Base of the level slide in a palletizing robot. Datum: rail seat z = 0, mid-stroke x = 0, centreline y = 0.
- Rails: two, 23 wide, from x = -220 to 230 at y = ±85; M6 at 60 pitch, centred on x = 5. Locating dowels of 6 mm at x = 0, ±180, y = -99.5.
- Ball screw: axis at z = -2. Its plain end reaches x = -228, and the 52 mm bearing on it x = -223. Its nut bracket, 84 wide, reaches to z = -35 and travels ±115.
- Screw supports: 84 wide, hung by ears. One spans x = 190 to 230 (M8 at 199 and 221, 8 mm pins at 210, the one on the +y side a diamond pin with a collar 10 x 1.5), the other -220 to -200 (M8 at -210), all at y = ±51.5. Each takes an end-of-travel blow, outward.
- Below: two ribs 20 wide at y = ±114, with ground packs 64 x 20 centred on x = ±190; M8 at x = ±168 and ±190, 8 mm dowels at ±212.
- Switches M8 x 1 at (-178.5, 52) and (68.5, 52); 8 mm gauge pin at (70, -52).
- Load: 10 kN down through the carriage, whose blocks sit at ±44.
- 100 a year, indoors.

The bed must hold two rails flat and parallel, and let the screw hang between them. A plate does both: S235, 19 mm thick, 485 x 250, laser-cut and then ground parallel, since the rails copy whatever they lie on.

An 86 mm slot, open at the drive end, gives the 84 mm bracket and supports 1 mm a side. Behind the far support it narrows to 58 mm. That support then butts on two shoulders when the carriage strikes its buffer, so its screws don't take the blow. The slot's corners there are only 0.8 mm in radius, to let the support seat.

Between packs 316 mm apart, each 82 mm strip beside the slot carries 5 kN: 2.5 kN x 114 mm = 285 N m, or about 62 MPa at a rail hole.

The M8 heads lie in counterbores. Reamed holes place one rail, the frame and the driven support, whose two pins take the blow at that end. One more takes the gauge pin.

The model, in OpenSCAD:

```openscad
// Reach bed.

$fn = 96;
eps = 0.01;

CLEAR = 9;  // M8
COUNTERBORE = [14, 9];  // diameter, depth
DOWEL_DEEP = 12;
COLLAR_SEAT = 11;
COLLAR_DEEP = 1.6;

function grid(xs, ys) = [for (x = xs, y = ys) [x, y]];
function both(values) = [for (v = values, side = [-1, 1]) side * v];

REACH_STROKE = 230;
FLAG_D = 13;
SLIDE_ZERO = [70, -52];
FLOATING_X = 200;
RAIL_L = 450;
BED_END = 230;
BED_W = 250;
BED_T = 19;
BED_SLOT = 86;
BED_NECK = [35, 58];  // neck and tail lie behind the floating support's face
BED_TAIL = 55;
BED_SCREW_Y = 114;
SHIM_X = 190;
SHIM_PITCH = 22;
BED_SCREWS = grid(both([SHIM_X - SHIM_PITCH, SHIM_X]), both([BED_SCREW_Y]));
BED_DOWELS = grid(both([SHIM_X + SHIM_PITCH]), both([BED_SCREW_Y]));
RAIL_Y = 85;
RAIL_W = 23;
RAIL_PITCH = 60;
RAIL_DOWELS = grid([-180, 0, 180], [-RAIL_Y - RAIL_W / 2 - 3]);  // the right rail is pushed against these; the left one follows it
RAIL_DOWEL_DEEP = 7;
SUPPORT_X = 190;
SUPPORT_SCREW_Y = 51.5;
FLOATING_L = 20;
TRIP = 2;  // from the range's end to the switch; the buffers follow at 9
REACH_FLAG = [-55, 52];
REACH_SWITCHES = [for (x = both([REACH_STROKE / 2 + TRIP + FLAG_D / 2])) REACH_FLAG + [x, 0]];

// Holes that go down into the piece from its top.
module holes(points, d, depth) {
    for (p = points)
        translate([p[0], p[1], -depth])
            cylinder(d = d, h = depth + eps);
}

module through_holes(points, d) {
    holes(points, d, BED_T + eps);
}

module counterbored(points) {
    through_holes(points, CLEAR);
    holes(points, COUNTERBORE[0], COUNTERBORE[1]);
}

// Of the holes for pairs of pins, the first half take the round dowels and the second the diamond pins.
function diamond_places(points) = [for (i = [len(points) / 2 : len(points) - 1]) points[i]];

module collar_seats(points) {
    holes(diamond_places(points), COLLAR_SEAT, COLLAR_DEEP);
}

// A rectangle between two x and two y, its corners rounded.
module span(x, y, radius) {
    offset(r = radius) offset(delta = -radius)
        translate([x[0], y[0]])
            square([x[1] - x[0], y[1] - y[0]]);
}

function rail_holes(length) =
    let (count = floor((length - 16) / RAIL_PITCH) + 1)
    [for (k = [0 : count - 1]) (k - (count - 1) / 2) * RAIL_PITCH];

SUPPORT_SCREWS = grid([SUPPORT_X + 9, SUPPORT_X + 31, -FLOATING_X - 10], both([SUPPORT_SCREW_Y]));
BED_RAIL_SCREWS = grid([for (x = rail_holes(RAIL_L)) BED_END - RAIL_L / 2 + x], both([RAIL_Y]));
SUPPORT_DOWELS = grid([SUPPORT_X + 20], both([SUPPORT_SCREW_Y]));

face = -FLOATING_X;

module bed_profile() {
    difference() {
        span([face - BED_TAIL, BED_END], both([BED_W / 2]), 5);
        span([face - FLOATING_L, 2 * BED_END], both([BED_SLOT / 2]), 0.8);
        span([face - BED_NECK[0], 0], both([BED_NECK[1] / 2]), 5);
    }
}

difference() {
    translate([0, 0, -BED_T])
        linear_extrude(height = BED_T)
            bed_profile();
    through_holes(BED_RAIL_SCREWS, 6);
    through_holes(concat(SUPPORT_SCREWS, REACH_SWITCHES), 8);
    holes(SUPPORT_DOWELS, 8, DOWEL_DEEP);  // H7
    collar_seats(SUPPORT_DOWELS);
    through_holes(concat(BED_DOWELS, [SLIDE_ZERO]), 8);  // H7
    holes(RAIL_DOWELS, 6, RAIL_DOWEL_DEEP + 1);  // H7
    counterbored(BED_SCREWS);
}
```
